A 1.12 kg battery pack stands in a robotic mower under a rigid plastic clamp, and this part fills the gap between them so that the pack neither rattles nor lifts, even with the mower upside down (11 N). Measured from the middle of the pack's top, the pack is 62 mm long and 142 mm wide with 10 mm corners; the clamp's flat underside lies 2 mm above it, give or take 0.5 mm, and is 44 mm by 216 mm with edges rounded by 2 mm and screws 92 mm to either side. The space is dry and reaches 45 °C, the part must stay on the clamp when that is taken off, and 20,000 are needed a year.

The gap varies by half a millimetre either way, so the part has to be springy and thicker than the gap. I take 3 mm foam: it is squeezed by 1 mm at the nominal gap and still by 0.5 mm at the widest.

The pad is 40 by 130 mm. Forty is the clamp's width less its two rounded edges, so the whole pad has flat backing. At 130 mm it stays on the pack's top and clear of the screws. Its area of about 5,200 mm² spreads the 11 N to 2 kPa, which hardly compresses foam any further.

Self-adhesive sheet keeps it on the clamp during service. A steel-rule die cuts the outline in one stroke, and 5 mm corners are less likely to peel than sharp ones.

CAD program (FreeCAD, mm):

```python
"""Battery pad, drawn unsqueezed. z is up; the origin is in the middle of its glued face, on the clamp's underside, 2 mm above the middle of the pack's top."""

import FreeCAD as App
import Part
from FreeCAD import Vector

PAD_T = 3

pad = Part.makeBox(40, 130, PAD_T, Vector(-20, -65, -PAD_T))
pad = pad.makeFillet(5, [e for e in pad.Edges if abs(e.Length - PAD_T) < 1e-6])

result = pad
Part.show(result)
```
